This part holds the motor of a small robot joint and centres its rotor in the gear. It bolts from behind against a flat housing face, z = 0, with four M3 screws on a 56 mm circle. The housing has a Ø44 bore from there to z = 6.5 mm, where the gear ring begins, and gear grease must not leak back. A sealed 25×37×7 rotor bearing lies at z = −2.5 to 4.5 and passes about 66 N of gear thrust either way, and a steady 30 N forward from the spring behind the rear bearing; a Ø28 spacer turns in front of it. The stator, Ø50 × 14, lies at −20 to −6, with Ø42 coil heads 3 mm long in front, and gives 0.8 N m at peak. A rear plate with a Ø50 spigot closes the part at z = −25. Four M3 studs on the same circle, 15° counter-clockwise from the screws as seen from the front, reach 5 mm into its back. Wires pass outside Ø70. Yearly need: 180.

Gear and rotor must share one axis, so pilot and bearing bore belong in one piece and are turned in one chucking. 6061-T6 cuts well and leads the stator's heat into the housing.

The pilot is Ø43.99 in the Ø44 bore and ends 0.2 mm short of the gear ring, so the flat face seats first. A groove 1.4 mm wide and 0.75 mm deep takes a 1 mm O-ring and squeezes it by a quarter, which keeps the grease in front.

The bearing's bore is Ø37.02 and ends at a lip with a Ø33 hole, which clears the Ø28 spacer and takes the forward thrust. The bearing's outer ring is bonded in to take thrust the other way. The stator is bonded into the Ø50 bore against a shoulder, and a Ø44 step in front clears its coil heads.

At Ø62 outside, the wall is 6 mm. That leaves 1.3 mm on each side of the Ø3.4 screw holes and still keeps clear of the wires.

The model, in CadQuery:

```python
"""Wrist motor can. The housing's face lies at z = -0.5 here, so the brief's z is this z plus 0.5."""

import math
import cadquery as cq

EDGE = 0.4  # lead-in on every turned edge
SNUG = 0.01  # off the diameter of the pilot, which centres the rotor in the gear
BEARING_PLAY = 0.02  # on the seats of the rotor bearings' outer rings
PITCH = {3: 0.5}
CLEARANCE = {3: 3.4}
DRILL_POINT = 140

main_top, main_width = 43, 10
cup_width = 25
can, can_pilot, can_lip = 62, 44, 2
can_screw, can_screw_count, can_screw_circle, can_screw_start = 3, 4, 56, 30
stator_outside, stator_width, coil = 50, 14, 3
front_bearing_outside, front_bearing_width = 37, 7
rear_bearing_width = 4
post_screw, post_screw_count, post_screw_circle, post_screw_start = 3, 4, 56, 45

WEB = 6.5  # carries the circular spline in front and the motor behind
LIP = 1.5  # the cable tube's shoulder, and the rear plate's spigot
SPRING_LIP = 1.2
SPRING_ROOM = 1.3
O_GROOVE_WIDTH = 1.4
O_GROOVE_DEPTH = 0.75
POST_STUD = 10

# the stack, from the output bearing back to the rear plate
main_seat = main_top - main_width
boss_top = main_seat - 1
cup_rim = boss_top - cup_width
spline_seat = cup_rim - 1
can_top = spline_seat - WEB
can_groove = can_top + WEB / 2
front_bearing_seat = spline_seat - can_lip - front_bearing_width
stack_top = front_bearing_seat - 0.5 - coil
stack_back = stack_top - stator_width
can_back = stack_back - coil - 2
rear_bearing_seat = can_back + LIP - rear_bearing_width
spring_seat = rear_bearing_seat - SPRING_ROOM
plate_back = spring_seat - SPRING_LIP
plate = round(can_back - plate_back, 1)


def tan(degrees):
    return math.tan(math.radians(degrees))


def thread_depth(size, engaged):
    return engaged + 1.5 * PITCH[size] + 0.1


def core_depth(size, depth):
    return depth + 1.5 * PITCH[size] + 0.1


def thread(size, engaged):
    """A blind tapped hole, up from the origin, for a screw that goes in so far."""
    depth = thread_depth(size, engaged)
    core, bottom = (size - PITCH[size]) / 2, core_depth(size, depth)
    return (
        cq.Workplane("XZ")
        .polyline([(0, 0), (size / 2, 0), (size / 2, depth), (core, depth), (core, bottom),
                   (0, bottom + core / tan(DRILL_POINT / 2))])
        .close()
        .revolve(360, (0, 0, 0), (0, 1, 0))
    )


pilot, root, top = (can_pilot - SNUG) / 2, can_pilot / 2 - O_GROOVE_DEPTH, spline_seat - 0.2
bearing, stack, coils = (front_bearing_outside + BEARING_PLAY) / 2, stator_outside / 2, stator_outside / 2 - 3
bearing_top = front_bearing_seat + front_bearing_width
low, high = can_groove - O_GROOVE_WIDTH / 2, can_groove + O_GROOVE_WIDTH / 2
outside, lip = can / 2, bearing - 2

# half section from (radius, z) corners, with the square outside corners broken by EDGE
part = (
    cq.Workplane("XZ")
    .polyline([
        (stack, can_back + EDGE), (stack + EDGE, can_back),
        (outside - EDGE, can_back), (outside, can_back + EDGE),
        (outside, can_top - EDGE), (outside - EDGE, can_top),
        (pilot, can_top),
        (pilot, low), (root, low), (root, high), (pilot, high),
        (pilot, top - EDGE), (pilot - EDGE, top),
        (lip + EDGE, top), (lip, top - EDGE),
        (lip, bearing_top + EDGE), (lip + EDGE, bearing_top),
        (bearing, bearing_top),
        (bearing, front_bearing_seat + EDGE), (bearing + EDGE, front_bearing_seat),
        (coils, front_bearing_seat),
        (coils, stack_top + EDGE), (coils + EDGE, stack_top),
        (stack, stack_top),
    ])
    .close()
    .revolve(360, (0, 0, 0), (0, 1, 0))
)

can_holes = (
    cq.Workplane("XY", origin=(0, 0, can_back - 1))
    .polarArray(can_screw_circle / 2, can_screw_start, 360, can_screw_count)
    .circle(CLEARANCE[can_screw] / 2)
    .extrude(can_top - can_back + 2)
)
part = part.cut(can_holes)

post_hole = thread(post_screw, POST_STUD - plate).translate((post_screw_circle / 2, 0, can_back))
for k in range(post_screw_count):
    angle = post_screw_start + 360 * k / post_screw_count
    part = part.cut(post_hole.rotate((0, 0, 0), (0, 0, 1), angle))

result = part
```
